A toy's left leg hangs on this piece, and a crank swings it. Datum: hip axis; X rearward, Y up; depth outward from the toy's middle plane. Units are mm.

- Hip stud: 5.2 diameter.
- Crank pin: 5.2 diameter, on a 4 throw about (14, 23).
- Both are free for a plate at depth 17.3 to 20.3.
- Two fixed rails guide the inner face, at Y -5.5 and 8.
- Arm link: 2 thick, bore 5.45, turns at (2, 27) from depth 20.5. A washer-head thread-forming screw 2.6 x 5 holds it.
- The leg has a square 14.1 bore centred on (14, 8), from its face at depth 27.6 to a ledge at 36. It must snap on by hand.
- The body wall between, at depth 25.3 to 27, has a window of 22 x 24 round the same centre.

A held leg puts 30 N on the crank pin. Make 200,000 a year.

Four things meet here: a pivot, a sliding pin, a link and a snap. Acetal slides well and springs back, so one injection moulding can do all of them.

The body is a 3 mm plate. A round hole of 5.45 mm turns on the hip stud. The crank pin runs in a slot along the line from hip to crank, 8.6 mm between end centres for 8 mm of travel. asin(4/26.9) gives a swing of 8.5 degrees each way. At 30 N the slot's side sees 30/(5.2 x 3) = 1.9 MPa.

The leg goes on a split square peg, which also keeps it from turning. Its two prongs are 2.6 mm thick, with 0.5 mm barbs that catch at the ledge. Over nearly 16 mm of length they bend at under 1 % strain. Windows in the plate under the barbs let a plain two-part mould form them. Four small shoulders seat the leg at depth 27.6.

A stud with a pilot hole carries the arm link.

The model, in FreeCAD:

```python
"""Leg carrier left. The hip axis stands at X -14, Y 135; Z is the depth from the toy's middle plane."""

import math
import FreeCAD as App
import Part
from FreeCAD import Vector

DRAFT = 1
PIN_DRAFT = 0.6
SHUT_DRAFT = 3  # of open ends and windows, where the mould's halves close on each other


def heading(a, b):
    return math.degrees(math.atan2(b[1] - a[1], b[0] - a[0]))


def box_corners(x0, y0, x1, y1, radius=0):
    return [(x0, y0, radius), (x1, y0, radius), (x1, y1, radius), (x0, y1, radius)]


def grown(corners, by):
    """Corners (x, y) or (x, y, radius), counter-clockwise, with each side moved outward."""
    out = []
    for a, b, c in zip([corners[-1], *corners], corners, [*corners[1:], corners[0]]):
        p, q = ((Vector(*v[:2]) - Vector(*u[:2])).normalize() for u, v in ((a, b), (b, c)))
        shift = Vector(p.y + q.y, -p.x - q.x) * (by / (1 + p.dot(q)))
        radius = b[2] + by * math.copysign(1, p.cross(q).z) if len(b) > 2 and b[2] else 0
        out.append((b[0] + shift.x, b[1] + shift.y, radius))
    return out


def outline(corners, z=0.0):
    """The lines of a closed outline in their order, with arcs at the corners that have a radius."""
    turns = []
    for a, b, c in zip([corners[-1], *corners], corners, [*corners[1:], corners[0]]):
        at = Vector(b[0], b[1], z)
        p, q = ((Vector(v[0], v[1], z) - at).normalize() for v in (a, c))
        radius, half = b[2], math.acos(p.dot(q)) / 2
        leg, rise = radius / math.tan(half), radius / math.sin(half) - radius
        turns.append((at + p * leg, at + (p + q).normalize() * rise, at + q * leg) if radius > 0 else (at,))
    edges = []
    for turn, following in zip(turns, [*turns[1:], turns[0]]):
        if len(turn) > 1:
            edges.append(Part.Arc(*turn).toShape())
        edges.append(Part.LineSegment(turn[-1], following[0]).toShape())
    return edges


def slab(corners, z0, z1, draft, grow=0.0):
    """A prism with this outline at z0, which widens towards z1 by its draft (negative: narrows)."""
    near = outline(grown(corners, grow), z0)
    far = outline(grown(corners, grow + abs(z1 - z0) * math.tan(math.radians(draft))), z1)
    faces = [Part.Face(Part.Wire(near)), Part.Face(Part.Wire(far))]
    for a, b in zip(near, far):
        a0, a1 = (a.valueAt(t) for t in (a.FirstParameter, a.LastParameter))
        b0, b1 = (b.valueAt(t) for t in (b.FirstParameter, b.LastParameter))
        if isinstance(a.Curve, Part.Line):
            faces.append(Part.Face(Part.makePolygon([a0, a1, b1, b0, a0])))
        else:
            axis = a.tangentAt(a.FirstParameter).cross(a1 - a0).normalize()
            side = Part.LineSegment(a0, b0).toShape()
            faces.append(side.revolve(a.Curve.Center, axis, math.degrees(a.Length / a.Curve.Radius)))
    return Part.makeSolid(Part.makeShell(faces))


def wider(d, length, draft=PIN_DRAFT):
    return d + 2 * abs(length) * math.tan(math.radians(draft))


def peg(at, d, z0, z1, draft=PIN_DRAFT):
    """A pin or hole of diameter d at z0, which widens towards z1 by its draft (negative: narrows)."""
    return Part.makeCone(d / 2, wider(d, z1 - z0, draft) / 2, z1 - z0, Vector(at[0], at[1], z0))


PILOT_D = 2.1
CRANK, THROW, HIP = (0, 158), 4, (-14, 135)
PEG = (0, 143)
EAR = (-12, 162)
CARRIER_IN = 17.3
CARRIER_OUT = 20.3
ARM_LINK_IN = CARRIER_OUT + 0.2
LINK_THICK = 2
LIMB_FACE = 27.6
PLAY = 0.2
BARB_RAMP = 56


def wedge(profile, wide):
    """A barb: its (x, z) corners, drawn out across Y."""
    points = [Vector(x, -wide / 2, z) for x, z in profile]
    return Part.Face(Part.makePolygon([*points, points[0]])).extrude(Vector(0, wide, 0))


# a split snap peg; catch: the level where its barbs hold
HIP_PEG = {"wide": 14, "high": 14, "thick": 2.6, "catch": 36, "barb": 0.5}
STUD_D = 5.2
CARRIER_RAILS = (HIP[1] - 5.5, HIP[1] + 8)
RUNNING = 0.25


def snap_peg(at, prongs, root):
    """Two prongs with barbs, and the windows under the barbs that let the mould form them."""
    x, y, top = prongs["wide"] / 2, prongs["high"] / 2, prongs["catch"] + 3
    prong = slab(box_corners(x - prongs["thick"], -y, x, y), root - 0.5, top, -PIN_DRAFT,
                 0.02 + (LIMB_FACE - root) * math.tan(math.radians(PIN_DRAFT)) - 0.05)
    foot, tip = prongs["catch"] + 0.03, x + 0.1 + prongs["barb"]
    crest = foot + prongs["barb"] / math.tan(math.radians(BARB_RAMP))
    barb = [(x - 0.5, foot), (x + 0.1, foot), (tip, crest), (tip, crest + 0.4), (x - 0.5, top)]
    side, levels = y / 2 + 0.1, (crest, CARRIER_IN - 0.5)  # the window's three open sides lean more than the prong's face
    window = slab([(x - 1, -side), (tip + 0.2, -side, 0.3), (tip + 0.2, side, 0.3), (x - 1, side)], *levels, SHUT_DRAFT)
    window = window.common(slab(box_corners(x - 0.3, -y, tip + 2, y), *levels, PIN_DRAFT)).cut(wedge(barb, y + 1))

    parts, windows = [], []
    for turn in (0, 180):
        place = App.Placement(Vector(*at), App.Rotation(Vector(0, 0, 1), turn)).toMatrix()
        parts += [prong.transformed(place), wedge(barb, y).transformed(place)]
        windows.append(window.transformed(place))
    return parts, windows


LINK_STUD_END = ARM_LINK_IN + LINK_THICK + PLAY


def link_stud(at):
    """The stud on which an arm link turns under its screw, and the pilot hole through it."""
    return peg(at, STUD_D, CARRIER_OUT - 0.5, LINK_STUD_END, -PIN_DRAFT), peg(at, PILOT_D - 0.12, CARRIER_IN, LINK_STUD_END)


def make_leg_carrier_left():
    """Swings on the hip's pivot, 8.5 degrees each way, as the crank pin runs in its slot."""
    parts, windows = snap_peg(PEG, HIP_PEG, CARRIER_OUT)
    pin, pilot = link_stud(EAR)
    foot, top, front = CARRIER_RAILS[0] - 2.5, CRANK[1] + 9.5, EAR[0] - 4.6
    plate = [(HIP[0] - 9, foot, 4), (10, foot, 4), (11.5, PEG[1] + 3, 12), (8, top, 6), (front, top, 4.6), (front, EAR[1] - 9, 6), (HIP[0] - 12, CARRIER_RAILS[1] + 3.5, 3)]
    carrier = slab(plate, CARRIER_IN, CARRIER_OUT, -DRAFT)
    carrier = carrier.fuse([*parts, pin]).removeSplitter()
    # shoulders on which the leg seats
    shoulders = [slab(box_corners(PEG[0] + x - 1.2, PEG[1] + y - 1.1, PEG[0] + x + 1.2, PEG[1] + y + 1.1), LIMB_FACE, CARRIER_OUT - 0.5, PIN_DRAFT)
                 for x in (-5.7, 5.7) for y in (-HIP_PEG["high"] / 2 - 0.2, HIP_PEG["high"] / 2 + 0.2)]
    carrier = carrier.fuse(shoulders).removeSplitter()
    carrier = carrier.cut([*windows, pilot]).removeSplitter()

    r, half = (STUD_D + RUNNING) / 2, (2 * THROW + 0.6) / 2
    pivot = Part.makeCylinder(r, CARRIER_OUT, Vector(*HIP))
    slot = Part.Wire([
        Part.LineSegment(Vector(-half, -r, 0), Vector(half, -r, 0)).toShape(),
        Part.Arc(Vector(half, -r, 0), Vector(half + r, 0, 0), Vector(half, r, 0)).toShape(),
        Part.LineSegment(Vector(half, r, 0), Vector(-half, r, 0)).toShape(),
        Part.Arc(Vector(-half, r, 0), Vector(-half - r, 0, 0), Vector(-half, -r, 0)).toShape(),
    ])
    slot = Part.Face(slot).extrude(Vector(0, 0, CARRIER_OUT))
    slot = slot.rotated(Vector(0, 0, 0), Vector(0, 0, 1), heading(HIP, CRANK)).translated(Vector(*CRANK))
    return carrier.cut([pivot, slot]).removeSplitter()


result = make_leg_carrier_left()
Part.show(result)
```
